The only control of a cat toy is a push button that works a small switch behind the front wall. Take the wall's outer surface as zero: a cover plate lies from 2 to 4 mm in front of it, with a rounded triangular hole of 13.3 × 11.7 mm; the wall has a 6.4 mm hole on the same centre; and the switch's plunger, free, ends 1.0 mm behind zero, closes after 0.7 mm of its 1.3 mm travel and returns with about 3.5 N. People and cats may push with 50 N, which must not reach the switch, and the button must neither rattle nor fall out. Yearly need: 50,000.

The button has to stop before the switch does, so the travel comes first. A stem 2.4 mm thick ends 1.3 mm behind the wall's surface and holds the plunger down by 0.3 mm, which keeps the button out against its plate and quiet. It then moves 0.7 mm. The plunger is at 1.0 mm: closed, with 0.3 mm left.

Both stops are one flange, 1 mm wider all round than the cap and 1.3 mm thick. At rest it lies behind the plate, so the button can't come out. Pushed, it lands on the wall, and the 50 N goes there.

The cap is ABS, moulded, 13 × 11.4 mm with 0.15 mm of play all round. It stands 1.2 mm proud of the plate and still 0.5 mm when pressed, with a rounded edge. It is hollow behind a 1.5 mm crown, to avoid a thick lump that would sink at the visible face. A solid stem would be such a lump again: it would be 2.5 mm thick where it meets the crown, against the 0.9 mm or so that a 1.5 mm wall hides, and could leave a sink mark in the middle of the cap. So the stem has a 1.2 mm hole from its end up to the crown, which leaves it a wall of about 0.6 mm. The switch's 3.5 N puts only some 1 N/mm² on that.

The model, in CadQuery:

```python
"""Nose button."""

import math
import cadquery as cq


def tan(degrees):
    return math.tan(math.radians(degrees))


WALL = 2
THIN_WALL = 1.5
RIB = 1.2
DRAFT = 0.6  # the cap's outside and the stem
SIDE_DRAFT = 1.5  # the hollow
ROOT_R = 0.6  # inside corners
FACE_PROUD = 4
NOSE_CORNERS = [(-1.7, 0.6), (0, -1.2), (1.7, 0.6)]
NOSE_R = 4.8
NOSE_PROUD = 1.2
NOSE_FLANGE = 1
NOSE_STEM_D = 2.4
NOSE_STEM_CORE_D = 1.2  # cored from its end, so that the crown doesn't sink
PORT_FLOOR = 1.5
USB_H = 7.5
BOARD_TOP = PORT_FLOOR - USB_H
SWITCH_H = 5
SWITCH_PRELOAD = 0.3
NOSE_TRAVEL = 0.7  # then the flange lands on the shell's wall, with the switch closed and short of its end


def boss(d, root, tip, draft=DRAFT):
    """A round boss or core pin, d across at its tip and wider by the draft toward its root."""
    wide = d / 2 + abs(tip - root) * tan(draft)
    return (
        cq.Workplane("XZ")
        .polyline([(0, root), (wide, root), (d / 2, tip), (0, tip)])
        .close()
        .revolve(360, (0, 0), (0, 1))
    )


def nose_outline(z, grow=0):
    return (
        cq.Workplane("XY", origin=(0, 0, z))
        .polyline(NOSE_CORNERS)
        .close()
        .offset2D(NOSE_R + grow)
    )


back, tip = FACE_PROUD - WALL, FACE_PROUD + NOSE_PROUD
stem_end = BOARD_TOP + SWITCH_H - SWITCH_PRELOAD

cap = (
    nose_outline(back)
    .extrude(tip - back, taper=DRAFT)
    .faces(">Z")
    .edges()
    .fillet(NOSE_PROUD - 0.2)
)
# The flange stops it both ways, on the panel and on the shell's wall; the stem bears on the switch
flange = nose_outline(NOSE_TRAVEL, NOSE_FLANGE).extrude(back - NOSE_TRAVEL)
hollow = (
    nose_outline(NOSE_TRAVEL, -RIB)
    .extrude(tip - THIN_WALL - NOSE_TRAVEL, taper=SIDE_DRAFT)
    .faces(">Z")
    .edges()
    .fillet(ROOT_R)
)

result = (
    cap.union(flange)
    .cut(hollow)
    .union(boss(NOSE_STEM_D, tip - THIN_WALL, stem_end))
    .cut(boss(NOSE_STEM_CORE_D, stem_end, tip - THIN_WALL))
)
```
